Design the upper body of an outdoor robot, which sheds rain over batteries and computers. Sizes are in mm from the front axle's middle (x sideways, y rearward) and from the ground (z).

- It sits on a foam seal, 4 high, on a tub of HDPE. In side view (y, z) the tub's edge runs through (−198, 752), (−128, 706), (−35, 703), (40, 672), (275, 476), (920, 522) and (1130, 590).
- M5 screws join them at (±190, 0), (±280, 200), (±240, 665) from above and (±245, 860), (±160, 996) from below.
- Two batteries, 171 × 330 in plan and centred at (±215, 448), lift out through the top, under a screwed lid.
- A fixed mast, 120.65 across, rises at (0, 888). Its collar takes six screws on a 140 circle.
- Four M10 antennas stand on a level deck.
- Charging gas needs 13 cm² of vent, high up.
- Strong sun; 100 a year.

A shell about 1.4 m long at 100 a year calls for a cheap mould, so it is rotomoulded in HDPE, 3.5 mm thick. It then grows at the same rate as the tub.

It is moulded as a closed body and opened on a router. What remains of its underside is an inward flange, which gives the seal a broad seat. Facets with rounded edges let the melt flow and add stiffness.

The top opening clears both batteries. In the flange, the holes for the six upper seam screws are 7.5 mm: if the sun warms the shell 15 K above the tub, a point 0.5 m from the middle moves about 1.1 mm. The tail and lid positions have 7 mm holes for rivet nuts.

The mast's hole is 124 mm, but the collar screwed to the deck is closer: it has 0.35 mm round the mast, and can slip 0.65 mm on its 4.2 mm screws in their 5.5 mm holes. That makes 1.0 mm, which is too little in strong sun, because the mast stands on the aluminium frame, and the tub is held to that frame in the battery bay, whose middle is 440 mm ahead of the mast. If the tub is 20 K and the shell 35 K warmer than when they were fitted, the shell grows 0.44 × 0.15 × 35 = 2.3 mm over this length and the frame 0.2 mm, so the deck moves 2.1 mm against the mast. The shell can slide forward only 0.25 mm to make up for it, as its growth over the tub takes 1.0 of the 1.25 mm round the front seam screws: 0.9 mm is missing. The holes at (±190, 0) and (±280, 200) must become slots, 7.5 mm wide and 13 mm long from front to rear. The shell can then slide 1.7 mm forward, where 1.1 mm is needed. Nine 22 mm holes in the flange, under the nose, let the gas out into the 4 mm seam, sheltered from rain. Round their edges the seam leaves 9 × π × 22 × 4 mm² = 25 cm², against the 13 asked; the flow along the seam is to be tested. The holes' upper edges lie about 30 mm below the shell's roof, and nearly 60 mm below the top of its hump, so gas can gather above them: the two fans that blow in under the tail must run whenever the batteries charge, to sweep it out.

CAD program (build123d, mm):

```python
"""Upper shell."""

import functools
import math
from collections import namedtuple
from build123d import *

FLOOR_Z = 200
WALL = 3.5
SHELL_RIM_R = 8
BODY_GAP = 4
SEAM = [(-320, 752), (-198, 752), (-128, 706), (-35, 703), (40, 672), (275, 476), (920, 522), (1130, 590)]
SEAM_BLENDS = (20, 30, 80, 100, 40, 100)
TAIL_Y, DECK_Z = 1078, 622
HOOD = [
    [(380, 255, 508), (370, 600, 508), (216, 80, 784)],
    [(140, -200, 762), (240, -36, 703), (200, 50, 790)],
    [(0, -283, 762), (140, -203, 762), (0, -262, 792)],
    [(0, -281, 770), (140, -202, 770), (0, -279, 740)],
    [(376, 255, 505), (361, 610, 520), (376, 255, 470)],
    [(244, -36, 703), (286, 40, 672), (244, -36, 670)],
    [(286, 40, 672), (391, 255, 500), (286, 40, 640)],
    [(148, -198, 755), (244, -36, 703), (148, -198, 700)],
    [(376, 600, 527), (200, 780, 624), (290, 400, 648)],
    [(0, 0, 400), (200, 0, 400), (200, 700, 400)],
    [(0, 0, 850), (200, 0, 850), (200, 700, 850)],
    [(359, 640, 520), (250, 830, 520), (359, 640, 470)],
    [(0, 795, 618), (205, 795, 618), (205, 770, 643)],
]
HUMP = [
    [(0, -215, 813), (45, -215, 813), (45, -130, 813)],
    [(45, -195, 813), (45, -130, 813), (96, -150, 786)],
    [(0, -220, 813), (45, -198, 813), (0, -250, 786)],
    [(0, -130, 813), (45, -130, 813), (45, -45, 786)],
    [(0, -130, 765), (45, -130, 765), (45, -45, 765)],
]
HOOD_BLENDS, HOOD_SLOPES = (250, 400), (0, 1, 8)
HOOD_TOP = [(-320, 786), (70, 786), (385, 640), (820, 634)]
DECK = [
    [(386, 255, 505), (369, 700, 525), (386, 255, 470)],
    [(369, 700, 525), (312, 918, 545), (369, 700, 490)],
    [(312, 918, 545), (155, TAIL_Y, 590), (312, 918, 510)],
    [(0, TAIL_Y, 560), (155, TAIL_Y, 560), (155, TAIL_Y, 620)],
    [(387, 255, 506), (369, 700, 530), (200, 780, DECK_Z)],
    [(369, 700, 530), (312, 918, 548), (200, 780, DECK_Z)],
    [(312, 918, 548), (155, TAIL_Y, 596), (165, 955, DECK_Z)],
    [(0, 780, DECK_Z), (200, 780, DECK_Z), (165, 955, DECK_Z)],
    [(0, 985, DECK_Z), (165, 985, DECK_Z), (150, TAIL_Y, 610)],
    [(0, 246, 500), (387, 246, 500), (300, 246, 600)],
    [(0, 250, 440), (387, 250, 440), (172, 1092, 440)],
]
HATCH = [(140, -70), (205, 70), (205, 250), (320, 262), (320, 640), (180, 640), (180, 960), (125, 1015)]
LID_OPENING = [(204, 6), (246, 59), (331, 250), (314, 609), (179, 743)]
SHELL_SCREWS = [(190, 0), (280, 200), (240, 665)]  # from above, under the lid
TAIL_SCREWS = [(245, 860), (160, 996)]
LID_SCREWS = [(75, -12), (222, 9), (297, 144), (341.5, 300), (334, 460), (322, 617), (222, 719), (85, 758)]
COVER_HOLE = 7.5  # round M5 screws: the panels grow with the heat
NOSE_VENTS, NOSE_VENT_D = [(0, -178), (32, -178), (16, -152), (48, -152), (80, -152)], 22  # charging gas leaves here by the seam
ANTENNAS = [(160, 832), (135, 935)]
MAST_Y = 888
COLLAR_SCREW_R = 70
MAST_HOLE = 124
UP, DOWN, FRONT, REAR, LEFT, RIGHT = (Vector(v) for v in ((0, 0, 1), (0, 0, -1), (0, -1, 0), (0, 1, 0), (1, 0, 0), (-1, 0, 0)))
CORE = {2.5: 2.05, 3: 2.5, 4: 3.3, 5: 4.2, 6: 5, 8: 6.8, 10: 8.5, 12: 10.2, 16: 14}
POINT = math.tan(math.radians(31)) / 2  # height of a 118 degree drill's point, by its diameter
Drilled = namedtuple("Drilled", "at way d depth thread flat sink pitch", defaults=(0, False, 0, 0))


def facing(at, z, x=None):
    """A place whose z axis points along z."""
    return Plane(Vector(at), x_dir=x, z_dir=z).location


def point(place, *at):
    return (place * Pos(*at)).position


def axis_of(place, way=UP):
    return point(place, *way) - place.position


def polar(radius, degrees):
    return radius * math.cos(math.radians(degrees)), radius * math.sin(math.radians(degrees))


def ring_of(radius, count, start=0):
    return [polar(radius, start + 360 * k / count) for k in range(count)]


def both(points):
    """The points of the left half and their mirror images, in order round the outline."""
    return [*points, *((-p[0], *p[1:]) for p in reversed(points) if p[0])]


def rod(d, start, end):
    start, end = Vector(start), Vector(end)
    return Solid.make_cylinder(d / 2, (end - start).length, Plane(start, z_dir=end - start))


def slab(x, y, z):
    return Solid.make_box(x[1] - x[0], y[1] - y[0], z[1] - z[0], Plane((x[0], y[0], z[0])))


def cut(*shapes):
    add(list(shapes), mode=Mode.SUBTRACT)


def drill_size(hole):
    return hole.d - hole.pitch if hole.pitch or not hole.thread else CORE[hole.d]


def drill(holes):
    """Cuts drilled, tapped and countersunk holes in the part that is being built."""
    tools = []
    for h in holes:
        core = drill_size(h)
        mouth = max(h.d, h.sink)
        side = [(0, -0.5), (mouth / 2, -0.5)] + [(h.sink / 2, 0), (h.d / 2, (h.sink - h.d) / 2)] * bool(h.sink)
        side += [(h.d / 2, h.thread), (core / 2, h.thread)] * bool(h.thread) + [(core / 2, h.depth), (0, h.depth + core * POINT * (not h.flat))]
        tools.append(facing(h.at, h.way) * Solid.revolve(Face(Wire.make_polygon([(r, 0, z) for r, z in side])), 360, Axis.Z))
    cut(*tools)


def outline(corners, radius=0, grow=0):
    with BuildSketch() as shape:
        Polygon(*corners, align=None)
        if radius:
            fillet(shape.vertices(), radius)
        if grow:
            offset(amount=grow)
    return shape.sketch


def upright(shape, low, high):
    return Pos(0, 0, low) * Solid.extrude(shape.face(), (0, 0, high - low))


def facet_plane(facets, index, inside=None):
    """One facet's plane, facing outward."""
    corners = [Vector(c) for facet in facets for c in facet]
    middle = Vector(inside or (0, sum(c.Y for c in corners) / len(corners), sum(c.Z for c in corners) / len(corners)))
    a, b, c = (Vector(p) for p in facets[index])
    normal = (b - a).cross(c - a).normalized()
    return Plane(a, z_dir=normal if normal.dot(a - middle) > 0 else -normal)


def facet_block(facets, radius, inset=0, inside=None):
    """The convex body behind the facets, its edges rounded. With a point inside it, it is not mirrored."""
    block = slab((-600, 600), (-500, 1300), (0, 1200))
    for index in range(len(facets)):
        plane = facet_plane(facets, index, inside).offset(-radius)
        o, n = plane.origin, plane.z_dir
        for side in (1, -1) if not inside and abs(n.X) > 1e-6 else (1,):
            block = block.split(Plane((side * o.X, o.Y, o.Z), z_dir=(side * n.X, n.Y, n.Z)), Keep.BOTTOM)
    return block.offset_3d([], radius - inset, kind=Kind.ARC)


def under(line, blends, lift=0):
    """All that lies under a line (y, z) of the side view, moved out by lift."""
    with BuildPart() as block:
        with BuildSketch(Plane.YZ) as side:
            Polygon((line[0][0], 0), (line[-1][0], 0), *line[::-1], align=None)
            for corner, radius in zip(line[1:-1], blends):
                fillet(side.vertices().sort_by_distance((*corner, 0))[0], radius)
            if lift:
                offset(amount=lift, kind=Kind.ARC)
        extrude(amount=500, both=True)
    return block.part


def on_line(line, x, y, lift=0):
    """The place on a straight stretch of a side view's line: z out of it, x to the left."""
    (y0, z0), (y1, z1) = next((a, b) for a, b in zip(line, line[1:]) if a[0] <= y < b[0])
    return facing((x, y, z0 + (z1 - z0) * (y - y0) / (y1 - y0)), (0, z0 - z1, y1 - y0), LEFT) * Pos(0, 0, lift)


def blended(body, tools, radius, mode=Mode.ADD):
    """The body joined to, cut by or trimmed to the tools, with the line where they meet rounded."""
    tools = tools if isinstance(tools, list) else [tools]
    joined = {Mode.ADD: body.fuse, Mode.SUBTRACT: body.cut, Mode.INTERSECT: body.intersect}[mode](*tools).solids()[0]
    old, sides = {edge for shape in (body, *tools) for edge in shape.edges()}, {}
    for face in joined.faces():
        for edge in set(face.edges()) - old:
            sides.setdefault(edge, []).append(face)
    creases = [e for e, f in sides.items() if len(f) == 2 and f[0].normal_at(e @ 0.5).get_angle(f[1].normal_at(e @ 0.5)) > 1]
    return joined.fillet(radius, sorted(creases, key=lambda e: tuple(e.center())))


def through_wall(place, d):
    """A hole through a body panel, from the place on its outside."""
    return Drilled(place.position, -axis_of(place), d, WALL + 1.5)


RIVET_NUT = {5: 7, 6: 9}  # body diameter by thread


def on_hood(x, y):
    """The place on the hood over a point in plan, z out of it."""
    spots = [on_line(HOOD_TOP, x, y)]
    for plane in (facet_plane(HOOD, index) for index in HOOD_SLOPES):
        n, o = plane.z_dir, plane.origin
        spots.append(facing((x, y, o.Z - (n.X * (abs(x) - o.X) + n.Y * (y - o.Y)) / n.Z), (math.copysign(1, x) * n.X, n.Y, n.Z)))
    return min(spots, key=lambda spot: spot.position.Z)


SEAM_NUTS = [on_line(SEAM, x, y) for x, y in both(SHELL_SCREWS)]
TAIL_NUTS = [on_line(SEAM, x, y, BODY_GAP) * Rot(180, 0, 0) for x, y in both(TAIL_SCREWS)]
LID_NUTS = [on_hood(x, y) for x, y in both(LID_SCREWS)]
MAST = Pos(0, MAST_Y, 0)
COLLAR_SCREWS = ring_of(COLLAR_SCREW_R, 6, 30)
SHELL_HOLES = [
    *(through_wall(MAST * Pos(x, y, DECK_Z), 5.5) for x, y in COLLAR_SCREWS),
    *(through_wall(p * Pos(0, 0, BODY_GAP) * Rot(180, 0, 0), COVER_HOLE) for p in SEAM_NUTS),
    *(through_wall(p, RIVET_NUT[5]) for p in TAIL_NUTS + LID_NUTS),
    *(through_wall(on_line(SEAM, x, y, BODY_GAP) * Rot(180, 0, 0), NOSE_VENT_D) for x, y in both(NOSE_VENTS)),
    *(through_wall(Pos(x, y, DECK_Z), 10.5) for x, y in both(ANTENNAS)),
]


def hood_from(facets, inset):
    return blended(facet_block(facets, 18, inset), under(HOOD_TOP, HOOD_BLENDS, -inset), 14 - inset, Mode.INTERSECT)


@functools.cache
def hood_body(inset=0):
    return hood_from(HOOD, inset)


@functools.cache
def shell_body(inset=0):
    body = blended(hood_body(inset), facet_block(DECK, 12, inset), 6 + inset)
    body = blended(body, facet_block(HUMP, 12, inset), 12 + inset)
    return blended(body, under(SEAM, SEAM_BLENDS, BODY_GAP + inset), SHELL_RIM_R - inset, Mode.SUBTRACT)


def hatch_outline():
    return outline(both(HATCH), 10)


def lid_opening(grow=0):
    return outline(both(LID_OPENING), 20, grow)


flange = under(SEAM, SEAM_BLENDS, BODY_GAP + 2 * WALL)
hatch, opening = upright(hatch_outline(), FLOOR_Z, 900) & flange, upright(lid_opening(), FLOOR_Z, 900) - flange
outside, room = shell_body(), shell_body(WALL)
with BuildPart() as shell:
    add(outside - room)
    cut(hatch)
    cut(opening, rod(MAST_HOLE, (0, MAST_Y, DECK_Z - 2 * WALL), (0, MAST_Y, DECK_Z + 1)))
    drill(SHELL_HOLES)

result = shell.part
```
